We need a spring that shuts the hinged lid of a cord connector, whichever way the connector is held. A separate ring presses the lid onto its seal, so the spring only has to bring it home.

The lid weighs up to 120 g, centred 57 mm from the hinge, and opens 110 degrees. Lifting it at its edge, 98 mm from the hinge, must take under 10 N.

Positions are from the hinge axis and the middle of the hinge, lid shut, seen from the front:

- Hinge pin: 6 mm.
- Room round the pin: 17 mm between the lid's ears, 11.8 mm across.
- Seat on the housing: a slot 1.7 mm wide, 7.7 mm to the right. Its floor is 13.2 mm below the axis and is met 17.5 mm behind it.
- Seat on the lid: a slot 1.6 mm wide at its narrowest, 7.7 mm to the left. Its floor is 5.7 mm below the axis and runs from 6 to 32 mm forward of it.

It works outdoors in rain, mud and harbour air. Yearly need: 20,000.

In the worst attitude the lid asks 0.12 × 9.81 × 57 = 67 N mm. A torsion spring round the hinge pin gives that in the room between the ears.

The wire is 1.3 mm, in eleven coils of 9.6 mm mean diameter, fitted with 70 degrees of preload. With the legs' flex making 11.3 active coils, the shut lid gets 180,000 × 1.3⁴ / (64 × 9.6 × 11.3) × 1.22 = 90 N mm. Wire of 1.2 mm in the same coil would give 66 N mm, too little.

Opening adds 110 degrees and brings the torque to about 230 N mm, or 2.4 N at the lid's edge. The wire then carries 32 × 230 / (π × 1.3³) = 1,070 MPa, near its elastic limit, so this needs a test. Fewer coils would raise it, and eleven already fill 16.6 of the 17 mm.

The coil winds tighter as the lid opens. Its bore shrinks from 8.3 to 8.0 mm, still clear of the pin, and the 1.4 mm pitch leaves room for the added part-turn. Straight legs of 21 and 14 mm reach the two slots. Hard stainless 301 wire is coiled to shape and needs no plating outdoors.

The model, in CadQuery:

```python
"""Lid spring, drawn as fitted with the lid shut.

Free, it is coiled with 70 degrees less sweep than COIL_SWEEP: that is the preload.
Origin on the hinge axis, 7.7 mm right of the middle; Z points left. The housing's leg
lies along Y here; in place it runs backward and 23 degrees down.
"""

import math

import cadquery as cq

WIRE = 1.3
COIL_R = 4.8
COIL_PITCH = 1.4
COILS = 11
BARREL_LEG = 21
BARREL_LEG_DIP = 23
LID_LEG = 14
LID_LEG_DIP = 1
COIL_SWEEP = COILS * 360 - BARREL_LEG_DIP - LID_LEG_DIP
COIL_W = COIL_PITCH * COIL_SWEEP / 360


def spring_path():
    coil = cq.Wire.makeHelix(COIL_PITCH, COIL_W, COIL_R).Edges()[0]
    start, end = coil.startPoint(), coil.endPoint()
    a = math.radians(COIL_SWEEP)
    lid_dir = cq.Vector(-math.sin(a), math.cos(a), 0)
    barrel_leg = cq.Edge.makeLine(cq.Vector(COIL_R, -BARREL_LEG, 0), start)
    lid_leg = cq.Edge.makeLine(end, end + lid_dir * LID_LEG)
    return cq.Wire.assembleEdges([barrel_leg, coil, lid_leg])


# winds tighter as the lid opens
spring = (
    cq.Workplane("XZ", origin=(COIL_R, -BARREL_LEG, 0))
    .circle(WIRE / 2)
    .sweep(spring_path(), isFrenet=True, transition="transformed")
)

result = spring
```
